- The upper end of a robot's upper arm: carries the elbow's bearings and reducer. 100 a year.
- Datum: elbow axis; x rearward, y up the arm, z = 0 at the left face, which takes the reducer, and counted rightward into the part. Angles run from x toward y.
- Reducer housing: lip of 57.6 x 1.6 mm; twelve M2.5 screws and three 3 mm centring pins on a 64 mm circle, the screws every 30° from 10°, the pins at 85°, 205° and 325°. Its 3 mm ring pins, on a 51 mm circle, end at z 1.9 and must be kept in here.
- Bearings: two of 40 x 52 x 7 mm, at z 3 to 10 and 12 to 19. A turning hood, 61.5 mm inside, starts at z 15.6.
- Lower arm: 15 mm thick. Its stepped joint face runs through (5, -116), (12, -109), (12, -98), (22, -84), (22, -73), (30, -66), (30, -63), (27.5, -61), (27.5, -47), (35, -43). M4 screws along x at z 7.5 and y -103, -78 and -53; the last comes from the rear.
- Cable cover, on the reducer's face: M3 screw at (8, -41), from the far side. Under the cover an 8.5 mm cable bundle runs along y, held by a 2.5 mm tie at (19, -60).
- A 12 mm forearm sleeve swings at radius 46, from -40° to 225°.
- Bending at the joint: 5.7 N m.

Bending of 5.7 N m sets the build: a solid PETG print lying flat, so that the layers run along the arm. It matches the lower arm's 15 mm thickness and ends in a round head of 72 mm, which leaves 2.25 mm of plastic outside the M2.5 inserts.

The bearings reach to z 19, beyond the 15 mm plate. A round nose of 60 mm carries the outer seat on to z 18.6, inside the turning hood. A rib with a 48 mm bore parts the two bearings.

Both seats need 0.08 mm of interference, so they are bored after printing. The centring pins' holes are cut in the same set-up as the inner seat, which keeps the reducer true to the bearing.

At the lower end a tongue follows the given steps and grows thicker toward its root, where bending is greatest. Two M4 heads sink into its front, and the third screw finds an insert here. An 18 mm wide arc cut in the rear edge lets the sleeve swing past.

The part in CadQuery (millimetres):

```python
"""Arm head. The yellow upper half of the upper arm, with the seats of the elbow bearings.

Drawn from the shoulder's axis: the elbow's lies at y = 235. The reducer's face is at z = 24, and the brief's z runs down from it."""

from math import cos, hypot, radians, sin
import cadquery as cq

UPPER_ARM = 235
FIT = 0.2  # a printed piece pushed into another
PRESS = 0.08
LEAD = 0.5
CLEAR = {2: 2.4, 2.5: 2.9, 3: 3.4, 4: 4.5}
HEAD_ROOM = {2.5: 5, 3: 6.2, 4: 8}
INSERT_LONG = 6
JOINT_BEARING = (40, 52, 7)
JOINT_RIB = 48
TIE_THICK = 0.8
TIE_BAR = (9, 1.6)
CHAMBER = (4, 18)
PIN_END = 20
BEARING_Z = (21, 30)
OUTPUT_Z = 37
NOSE_D = 60
LOCATOR, LOCATOR_HOLE = (3, 8), 2.98  # ISO 2338 pins, pressed into reamed holes
LOCATOR_OUT = 2
ARM_Z = (9, 24)
COVER_GRIP = 6
ARM_FRONT = [(-31, 27), (-19, 54), (-8, 85), (3, 121), (8, 153), (5, 177), (0, 190), (-10, 200)]
ARM_BACK = [(39, 13), (32, 40), (29, 70), (30, 100), (33, 130), (37, 165), (39, 201), (36, 231)]
ARM_ROOT_D = 82
ARM_HEAD_D = 72
COVER_TOP_SCREW = (8, 194)
SCARF_LANDS = (12, 22, 27.5)  # the flats that the bolts draw together
SCARF = [(5, 119, 2), (SCARF_LANDS[0], 126, 3), (SCARF_LANDS[0], 137, 8), (SCARF_LANDS[1], 151, 5), (SCARF_LANDS[1], 162, 5),
         (30, 169, 1), (30, 172, 1), (SCARF_LANDS[2], 174, 2), (SCARF_LANDS[2], 188, 3), (35, 192, 2)]
SCARF_BOLTS = [(132, 4, 1), (157, 10, 1), (182, 6, -1)]  # y, grip and the way each points; the third goes in from the back
ARM_TIES = [(16, 110), (19, 175)]
ELBOW_FACE = 42
ELBOW_CLOCK = -40
HOUSING_CIRCLE = 64
HOUSING_SCREWS = 12
HOUSING_THREAD = 2.5
HOUSING_LIP = (57.6, 1.6)
FORE_PORTS = (46, 94)
ELBOW_RANGE = (-130, 135)
SLEEVE_WAY = 18
ARM_THICK = ARM_Z[1] - ARM_Z[0]
INSERT_DEEP = INSERT_LONG + 1.5


def on_circle(p, centre_y, d):
    x, y = p[0], p[1] - centre_y
    scale = d / 2 / hypot(x, y)
    return (x * scale, y * scale + centre_y)


def waisted():
    """The outline of the upper arm: a round root, two sweeping edges and a round head."""
    front, back = [
        [on_circle(line[0], 0, ARM_ROOT_D), *line[1:-1], on_circle(line[-1], UPPER_ARM, ARM_HEAD_D)]
        for line in (ARM_FRONT, ARM_BACK)
    ]
    return (
        cq.Sketch()
        .spline(front)
        .spline(back)
        .arc(front[0], (0, -ARM_ROOT_D / 2), back[0])
        .arc(front[-1], (0, UPPER_ARM + ARM_HEAD_D / 2), back[-1])
        .assemble()
    )


def arm_half(y_far):
    """The upper arm on the elbow's side of its scarf, with the holes for the scarf's bolts."""
    reach, low, high = ARM_ROOT_D, SCARF[0][1], SCARF[-1][1]
    points = [(-reach, low), *[(x, y) for x, y, _ in SCARF], (reach, high), (reach, y_far), (-reach, y_far)]
    half = cq.Sketch().polygon([*points, points[0]])
    for x, y, r in SCARF:
        half = half.reset().vertices(cq.selectors.NearestToPointSelector((x, y, 0))).fillet(r)
    half = half.reset()

    base = cq.Workplane("XY", origin=(0, 0, ARM_Z[0]))
    arm = base.placeSketch(waisted()).extrude(ARM_THICK).faces("|Z").edges().chamfer(0.6)
    arm = arm.intersect(
        cq.Workplane("XY", origin=(0, 0, ARM_Z[0])).placeSketch(half).extrude(ARM_THICK)
    )
    for land, (y, grip, way) in zip(SCARF_LANDS, SCARF_BOLTS):
        z = sum(ARM_Z) / 2
        if way > 0:
            long = ARM_ROOT_D / 4
            plane = cq.Plane(origin=(land - long, y, z), xDir=(0, 1, 0), normal=(-1, 0, 0))
            arm = arm.copyWorkplane(cq.Workplane(plane)).cboreHole(CLEAR[4], HEAD_ROOM[4], long - grip, long)
        else:
            arm = arm.copyWorkplane(cq.Workplane("YZ", origin=(land, y, z))).hole(4 + 1, INSERT_DEEP)
    return arm


def sleeve_way():
    """The forearm's sleeve swings in here when the elbow folds back"""
    start = 90 + ELBOW_RANGE[0]
    inner, outer = [
        [(r * cos(radians(a)), r * sin(radians(a))) for a in (start, start + 30, start + 60)]
        for r in (FORE_PORTS[0] - SLEEVE_WAY / 2, FORE_PORTS[0] + SLEEVE_WAY / 2)
    ]
    return (
        cq.Workplane("XY", origin=(0, UPPER_ARM, ARM_Z[0]))
        .moveTo(*outer[0])
        .threePointArc(outer[1], outer[2])
        .tangentArcPoint(inner[2], relative=False)
        .threePointArc(inner[1], inner[0])
        .tangentArcPoint(outer[0], relative=False)
        .close()
        .extrude(ARM_THICK)
    )


def joint_bearing_seats():
    """Two 6808 seats with a rib between them, behind the room for the flange of the reducer's output."""
    _, outer, wide = JOINT_BEARING
    lip, rib, r = (HOUSING_LIP[0] + FIT) / 2, JOINT_RIB / 2, (outer - PRESS) / 2
    profile = [
        (0, CHAMBER[1]),
        (lip, CHAMBER[1]),
        (lip, PIN_END),  # its floor keeps the ring pins in
        (r + LEAD, PIN_END),
        (r, PIN_END + LEAD),
        (r, BEARING_Z[0] + wide),
        (rib, BEARING_Z[0] + wide),
        (rib, BEARING_Z[1]),
        (r, BEARING_Z[1]),
        (r, OUTPUT_Z - LEAD),
        (r + LEAD, OUTPUT_Z),
        (0, OUTPUT_Z),
    ]
    return (
        cq.Workplane("XZ", origin=(0, UPPER_ARM, 0))
        .polyline([(x, ELBOW_FACE - z) for x, z in profile])
        .close()
        .revolve(360, (0, 0, 0), (0, 1, 0))
    )


def tie_way(x, y):
    """A channel under a bar in the arm's face, for a tie round a bundle that runs along y."""
    half, deep, room = TIE_BAR[0] / 2, TIE_BAR[1], TIE_THICK + 0.4
    return (
        cq.Workplane("XZ", origin=(x, y, ARM_Z[1]))
        .polyline([
            (-half - room, 0), (-half - room, -deep - room), (half + room, -deep - room), (half + room, 0),
            (half, 0), (half, -deep), (-half, -deep), (-half, 0),
        ])
        .close()
        .extrude(1.6, both=True)
    )


nose = (
    cq.Workplane("XY", origin=(0, UPPER_ARM, ARM_Z[0]))
    .circle(NOSE_D / 2)
    .extrude(-(OUTPUT_Z - 0.4 - (ELBOW_FACE - ARM_Z[0])))
    .faces("<Z")
    .edges()
    .chamfer(LEAD)
)

head = (
    arm_half(UPPER_ARM + ARM_HEAD_D)
    .cut(sleeve_way())
    .union(nose)
    .cut(joint_bearing_seats())
    .cut(tie_way(*ARM_TIES[1]))
)

# The housing lies face down on the arm, so its angles run the other way
housing = cq.Workplane("XY", origin=(0, UPPER_ARM, ELBOW_FACE - CHAMBER[1]))
clock = 180 - ELBOW_CLOCK
head = (
    head.copyWorkplane(housing)
    .polarArray(HOUSING_CIRCLE / 2, clock, 360, HOUSING_SCREWS)
    .hole(HOUSING_THREAD + 1, INSERT_DEEP)
)

# Reamed true to the bearing seats, for three pins that centre the reducer's housing
head = (
    head.copyWorkplane(housing)
    .polarArray(HOUSING_CIRCLE / 2, clock - 180 / HOUSING_SCREWS, 360, 3)
    .cskHole(LOCATOR_HOLE, LOCATOR_HOLE + 2 * LEAD, 90, LOCATOR[1] - LOCATOR_OUT + 1.5)
)

underside = cq.Plane(origin=(*COVER_TOP_SCREW, ARM_Z[0]), xDir=(1, 0, 0), normal=(0, 0, -1))
head = head.copyWorkplane(cq.Workplane(underside)).cboreHole(
    CLEAR[3], HEAD_ROOM[3], ARM_THICK - COVER_GRIP, ARM_THICK
)

result = head
```
